It joins a drone's carbon arm tube, 45 mm outside, to a folding joint, and is needed 8,000 times a year for outdoor work in dust and wash water. From the joint's face, outward along the arm's axis: a 10 mm pin in 12 mm bushes with 1 mm flanges lies at -13 mm and 43 mm to the side, in a fork slot 32.2 mm wide whose floor is 29 mm from the axis; a half-round tongue of 44 mm bore reaches to 30 mm, and an M58 x 2 union nut, 55.8 mm inside its thread, pulls on a 30° cone from 38 mm on, with an 8 mm catch behind it at 62.5 mm. The rotor lifts with 410 N at 784 mm, the arm folds through 130° to a stop, and cables need a 36 mm way.

The rotor's 321 N m must cross the joint without play. A 43.94 mm nose lies in the tongue, and a 55.4 mm shoulder behind it passes through the nut's thread and offers the cone.

The tube is bonded into a 45.1 mm bore over 129 mm and held by four blind rivets, so no bolt crosses the cable way. The wall there is 1.95 mm. At the inner rivets, 410 x 0.700 = 287 N m on 2,900 mm³ gives 99 MPa, even if the tube carried nothing. 6061-T6 takes that well.

The eye is 30 mm wide and fills the slot with its bush flanges, less 0.2 mm. A heel on it meets the fork's floor at 130°.

The eye's heel reaches 60 mm off the axis and is 30 mm wide, so round bar would have to be 124 mm thick. An extrusion with a lug saves much of that. The cone, the bore and most of the nose are turned in one chucking to run true.

The part in build123d (millimetres):

```python
"""Hinge sleeve. Its nose lies in the root's tongue; the lock collar bears on the cone of its shoulder."""

import math
from build123d import *

FOLD = 130
TUBE_D = 45
TUBE_START = 36
PIN_AT = (-13, 43)
LUG_R = 13
LUG_W = 30
SLOT_FLOOR = 29
BUSH_D = 12
WAY_D = 36
LUG_END = 12
NOSE_D = 44
NOSE_PLAY = 0.06
SHOULDER_D = 55.4
SHOULDER_X = (30.5, 38)
SEAT_CONE = 30
SLEEVE_L = 165
SLEEVE_D = 49
SLEEVE_RIVETS = (84, 155)
PLUNGER_X = 62.5
PLUNGER_D = 8


def sin(a):
    return math.sin(math.radians(a))


def cos(a):
    return math.cos(math.radians(a))


def tan(a):
    return math.tan(math.radians(a))


def facing(point, way):
    """A place at a point whose z axis points that way."""
    return Location(Plane(origin=point, z_dir=way))


def outline(points):
    """A face through the points; a third number rounds that corner."""
    wire = Wire.make_polygon([p[:2] for p in points])
    face = Face(wire)
    for p in points:
        if len(p) > 2 and p[2]:
            face = face.fillet_2d(p[2], [face.vertices().sort_by_distance(p[:2])[0]])
    return face if face.normal_at().Z > 0 else -face


def belt(*circles):
    """The face that a belt encloses round circles (x, y, r), listed anticlockwise."""
    ways = [math.degrees(math.atan2(b[1] - a[1], b[0] - a[0]) - math.acos((a[2] - b[2]) / math.dist(a[:2], b[:2]))) for a, b in zip(circles, circles[1:] + circles[:1])]
    on = lambda c, a: (c[0] + c[2] * cos(a), c[1] + c[2] * sin(a))
    edges = []
    for k, c in enumerate(circles):
        start, end = ways[k - 1], ways[k]
        edges += [Edge.make_three_point_arc(on(c, start), on(c, start + (end - start) % 360 / 2), on(c, end)), Edge.make_line(on(c, end), on(circles[(k + 1) % len(circles)], end))]
    return Face(Wire(edges))


def slab(x0, x1, y0, y1, r=0):
    (x0, x1), (y0, y1) = sorted((x0, x1)), sorted((y0, y1))
    return outline([(x0, y0, r), (x1, y0, r), (x1, y1, r), (x0, y1, r)])


def disc(r, x=0, y=0):
    return Pos(x, y) * Face(Wire.make_circle(r))


def turned(profile, axis=Axis.Z, mode=Mode.ADD):
    """Revolves a profile of (radius, place along the axis)."""
    plane = Plane.XZ if axis == Axis.Z else Plane(origin=(0, 0, 0), x_dir=(0, 1, 0), z_dir=(0, 0, -1))
    return revolve(plane * outline(profile), axis, mode=mode)


def drill(places, d, depth, point=False):
    """Holes that go down the z axis of each place; a blind one may end in the drill's point."""
    tip = 0.3 * d if point else 0
    tool = Solid.revolve(Plane.XZ * outline([(0, 0), (0, -depth - tip), (d / 2, -depth), (d / 2, 0)]), 360, Axis.Z)
    add([p * tool for p in places], mode=Mode.SUBTRACT)


NOSE_R = (NOSE_D - NOSE_PLAY) / 2


def on_cone(r):
    """The point of the lock's cone seat at this radius."""
    return r, SHOULDER_X[1] + (SHOULDER_D / 2 - r) / tan(SEAT_CONE)


def sleeve_blank():
    r, bore, way, (x0, x1) = SLEEVE_D / 2, TUBE_D / 2 + 0.05, WAY_D / 2, SHOULDER_X
    return [(way, 0), (SHOULDER_D / 2, 0), (SHOULDER_D / 2, LUG_END), (NOSE_R, LUG_END), (NOSE_R, x0), (SHOULDER_D / 2, x0), (SHOULDER_D / 2, x1), on_cone(r), (r, SLEEVE_L - 0.5), (r - 0.5, SLEEVE_L),
            (bore + 0.5, SLEEVE_L), (bore, SLEEVE_L - 0.5), (bore, TUBE_START), (way, TUBE_START)]


def lug_face():
    """The eye, with a heel that meets the floor of the fork when the arm is folded."""
    (x, y), reach = PIN_AT, PIN_AT[1] - SLOT_FLOOR - 3
    heel = (x + reach * cos(270 - FOLD) + 9 * cos(180 - FOLD), y + reach * sin(270 - FOLD) + 9 * sin(180 - FOLD), 3)
    return belt((x, y, LUG_R), (LUG_END - 1, y - LUG_R + 1, 1), (LUG_END - 5, y, 5), heel)


SLEEVE_HOLES = [Rot(a, 0, 0) * Pos(x, 0, SLEEVE_D / 2) for x in SLEEVE_RIVETS for a in (0, 180)]
PLUNGER_HOLE = facing((PLUNGER_X, -SLEEVE_D / 2, 0), (0, -1, 0))

r = NOSE_R
with BuildPart() as p:
    turned(sleeve_blank(), Axis.X)
    extrude(Plane.YZ * (disc(SHOULDER_D) - disc(r) - slab(0, SHOULDER_D, -r, r)), LUG_END, dir=(1, 0, 0), mode=Mode.SUBTRACT)
    extrude(lug_face(), LUG_W / 2, both=True)
    extrude(slab(0, LUG_END, WAY_D / 2 + 2, PIN_AT[1] - 5), LUG_W / 2, both=True)
    turned([(0, 0), (WAY_D / 2 + 1, 0), (WAY_D / 2, 1), (0, 1)], Axis.X, Mode.SUBTRACT)
    drill([Pos(*PIN_AT, LUG_W / 2)], BUSH_D, LUG_W)
    drill(SLEEVE_HOLES, 4.1, 6)
    drill([PLUNGER_HOLE], PLUNGER_D + 0.1, 6)

result = p.part
```
